Please design the fixed half of the lid latch, 200 a year, one design for both sides of the aircraft.

On the lid, a quarter-turn knob swings a spring-steel leaf, 9 mm wide and 0.8 mm thick. It sweeps sideways and must end up hooked under your part. The datum is the middle of the leaf's top when locked. On the way it has to draw the lid down about 2 mm onto a foam seal and then click, so that vibration does not turn it back. On one side of the aircraft it arrives from the left, on the other from the right.

Your part stands on the face of an upright rib with M3 threads at ±12 mm, 14.8 mm below the datum. The rib's top edge is 6.8 mm below, the lid's skin 8 mm above. Allow 10 N of lift. It gets wet, and is used on every flight.

The leaf slides over the same edge on every flight, in the wet, so I want a hard, rustless edge: 304 stainless, 1.5 mm thick. All the action lies in one plane, so a flat laser-cut plate can hold the whole cam track.

The leaf enters a window 40 mm wide. The window's upper edge starts 2.5 mm above the datum and slopes down toward the middle, which pulls the lid onto its seal. Just before the end it dips 0.4 mm below the datum, then steps back up into a notch. The leaf springs into that notch with 1 mm to spare on each side and has to bend to get out.

Both slopes are alike, so either direction of turn works. Six millimetres of metal stay above the notch against the lift. The window's floor is 5 mm down, just above the rib's edge, and the leaf does not scrape the rib.

The part in CadQuery (millimetres):

```python
"""Latch keeper. The cam sweeps into the window, is drawn down by a ramp and clicks into the notch at the origin"""

import cadquery as cq

SIDES = (-1, 1)
M3_CLEAR = 3.4
LATCH_Z = 108
CAM_W = 9
CAM_TOP = -9.2
KEEPER_T, KEEPER_HOLES, KEEPER_NOTCH, KEEPER_RAMP = 1.5, (24, 84), 0.4, 2.5

KEEPER_Z = LATCH_Z + CAM_TOP

foot, seat = KEEPER_HOLES[1] - KEEPER_Z, CAM_W / 2 + 1
half = [(seat, 0), (seat + 1, -KEEPER_NOTCH), (seat + 2.5, -KEEPER_NOTCH), (20, KEEPER_RAMP), (20, -5)]

window = (
    cq.Workplane("XY")
    .polyline([*half[::-1], *((-y, z) for y, z in half)])
    .close()
    .extrude(KEEPER_T)
)

holes = (
    cq.Workplane("XY")
    .pushPoints([(s * KEEPER_HOLES[0] / 2, foot) for s in SIDES])
    .circle(M3_CLEAR / 2)
    .extrude(KEEPER_T)
)

keeper = (
    cq.Workplane("XY")
    .polyline([(24, 6), (-24, 6), (-24, -8), (-17, foot - 5), (17, foot - 5), (24, -8)])
    .close()
    .extrude(KEEPER_T)
    .edges("|Z")
    .fillet(3)
    .cut(window)
    .cut(holes)
)

result = keeper
```
